A rubber track's front wheel, the idler, sits between two upright 8 mm steel frame plates. Ahead of their roof these plates are free, and the idler's side load would spread them. This part must stop that. Distances count from the idler's axle in its forward position.

- Frame plates: inner faces 84 mm apart, ending 68 mm ahead of the axle. Their roof begins 127 mm behind it, with its underside 76 mm up.
- Idler: 220 mm across, with a rim 22 mm wide, central between the plates. It recoils 36 mm rearward.
- Guide rails on both plates reach 43.2 mm above the axle; the part may rest on them.
- The track's guide teeth sweep round the axle at a radius of 90 mm and more.
- A grease block begins 191 mm behind the axle.
- Side load at the idler: 3 kN, either way.
- Mud and grit; welding is possible.
- 300 a year.

The plates need a tie, but the idler stands exactly where a plain cross plate would go. So the tie is a fork. Its closed end lies behind the wheel, and two horns run forward beside the rim, welded along the frame plates as ribs.

- **Material and process:** 12 mm S355, laser-cut. The outline is flat, so nothing needs bending or machining.
- **Closed end:** 42 mm long, from 144 to 186 mm behind the axle. That stops 5 mm short of the grease block.
- **Slot:** 28 mm wide, which leaves 3 mm beside each face of the rim. At this height the rim's rear edge lies 101 mm behind the axle, and 137 mm after recoil. The slot's root at 144 mm still clears it by 7 mm in the middle, and by over 2 mm at the rounded corners.
- **Horns:** 28 mm deep at the root, where the bending is greatest, and 14 mm at the tip, 33 mm ahead of the axle.
- **Root corners:** a 13 mm radius spreads the stress where horn meets tie.

The part in CadQuery (millimetres):

```python
"""Frame tie. Its horns run on beside the idler as ribs of both frame plates, and carry the idler's side load.

X runs rearward from the middle of the track, so the idler's axle lies at X = -342. Z = 0 is the tie's underside, 43.2 above the axle.
"""

import cadquery as cq

FRAME_GAP = 42
TIE_X = (-375, -156)
TIE_SLOT = (-198, 14)
TIE_T = 12


def both_halves(profile):
    return profile + [(x, -y) for x, y in profile[::-1]]


(tip, back), (root, half) = TIE_X, TIE_SLOT

result = (
    cq.Workplane("XY")
    .polyline(both_halves([(back, FRAME_GAP), (tip, FRAME_GAP), (tip, FRAME_GAP - 14), (tip + 75, half), (root, half)]))
    .close()
    .extrude(TIE_T)
    .edges("|Z")
    .edges(cq.selectors.BoxSelector((root - 1, -half - 1, 0), (root + 1, half + 1, TIE_T)))
    .fillet(half - 1)
)
```
